On top of a robot's shoulder, twelve M3 screws hold the arm to its reducer, and this part covers them so that no coolant creeps down their holes. It lies in a round recess of the arm, 94 mm across and 5 mm deep, and must not stand above the arm. The screw heads are sunk under the recess's floor, on an 84 mm circle. The floor also offers three M3 threads on a 44 mm circle, with an O-ring of 54 mm bore and 1.5 mm cord around them. No load acts but the seals' own force. Fitters must be able to lift it out from above, with nothing to grip at its edge. 500 a year.

A flush lid with a seal at its rim is easy to push in and hard to get out, and that shapes the details. It is a 5 mm disc, turned from aluminium 6061 to 93.85 mm, so it drops into the recess with 0.15 mm of play.

The rim groove is 2.1 mm wide and leaves 1.2 mm for a 1.5 mm cord, a squeeze of a fifth. It keeps water from the twelve screws. Water that enters along the cap's own three screws stays inside the floor's O-ring.

These three holes are countersunk for M3 but threaded M4. The M3 screws pass freely; for removal, M4 screws go into the same holes, press on the rims of the M3 threads beneath and jack the disc out evenly. Under the countersink 3.6 mm of thread is left, five turns.

CAD program (build123d, mm):

```python
"""J1 cap."""

import math
from collections import namedtuple
from build123d import *

Round = namedtuple("Round", "start outer inner edge", defaults=(0.5,))


def ring_of(pcd, turns, centre=(0, 0)):
    return [(centre[0] + pcd / 2 * math.cos(math.radians(a)), centre[1] + pcd / 2 * math.sin(math.radians(a))) for a in turns]


def spaced(count, first=0):
    return [first + 360 * k / count for k in range(count)]


FIT = 0.03
CLEAR = {3: 3.4, 4: 4.5, 5: 5.5, 8: 9}
SINK_D = 6.8
GROOVE_W = 2.1
GROOVE_DEEP = 1.2


def groove(d, at, play=FIT):
    """The rows of an O-ring groove that starts at a height on a spigot."""
    return [(d - play, at), (d - 2 * GROOVE_DEEP, at + GROOVE_W)]


CAP_H = 5
J1_CAP_D = 94
CAP_GROOVE = 1.4
CAP_PLAY = 0.15
CAP_BOLTS = ring_of(44, spaced(3))
CAP_PULL = 4  # the caps' holes are tapped one size up: screws of that size jack a cap out of its O-ring
J1_CAP = Round(0, [*groove(J1_CAP_D, CAP_GROOVE, CAP_PLAY), (J1_CAP_D - CAP_PLAY, CAP_H)], [], 0.3)
UP = (Align.CENTER, Align.CENTER, Align.MIN)
DOWN = (Align.CENTER, Align.CENTER, Align.MAX)


def corners(start, rows):
    points = []
    for d, to in rows:
        first, last = d if isinstance(d, tuple) else (d, d)
        points += [p for p in ((first / 2, start), (last / 2, to)) if not points or math.dist(p, points[-1]) > 1e-6]
        start = to
    return points


def outline(piece):
    """A turned piece's half section as (radius, height): up the outside, down the inside. Edges are chamfered, but for those of narrow grooves."""
    end = piece.outer[-1][1]
    loop = corners(piece.start, piece.outer) + corners(piece.start, piece.inner or [(0, end)])[::-1]
    at = lambda k: Vector(*loop[k % len(loop)])
    turn = lambda k: (at(k) - at(k - 1)).normalized().cross((at(k + 1) - at(k)).normalized()).Z
    points = []
    for k, (r, z) in enumerate(loop):
        back, on = at(k - 1) - at(k), at(k + 1) - at(k)
        at_groove = any(turn(k + s) < 0 and turn(k + 2 * s) < 0 for s in (-1, 1))
        size = min(piece.edge, 0.35 * back.length, 0.35 * on.length)
        if r and turn(k) > 0.9 and not at_groove and size > 0.15:
            points += [(p.X, p.Y) for p in (at(k) + back.normalized() * round(size, 1), at(k) + on.normalized() * round(size, 1))]
        else:
            points.append((r, z))
    return points


def section(piece):
    with BuildSketch(Plane.XZ) as half:
        Polygon(*(outline(piece) if isinstance(piece, Round) else piece), align=None)
    return half.sketch


def holes(spots, z, d, deep, way=-1):
    """Holes from a face at height z; way is -1 from above and 1 from below."""
    with Locations(*[(x, y, z) for x, y in spots]):
        Cylinder(d / 2, deep, align=DOWN if way < 0 else UP, mode=Mode.SUBTRACT)


def countersunk(spots, z, deep, d=CLEAR[3]):
    holes(spots, z, d, deep)
    with Locations(*[(x, y, z) for x, y in spots]):
        Cone(d / 2, SINK_D / 2, (SINK_D - d) / 2, align=DOWN, mode=Mode.SUBTRACT)


piece = J1_CAP

with BuildPart() as cap:
    revolve(section(piece), Axis.Z)
    countersunk(CAP_BOLTS, CAP_H, CAP_H, CAP_PULL)

result = cap.part
```
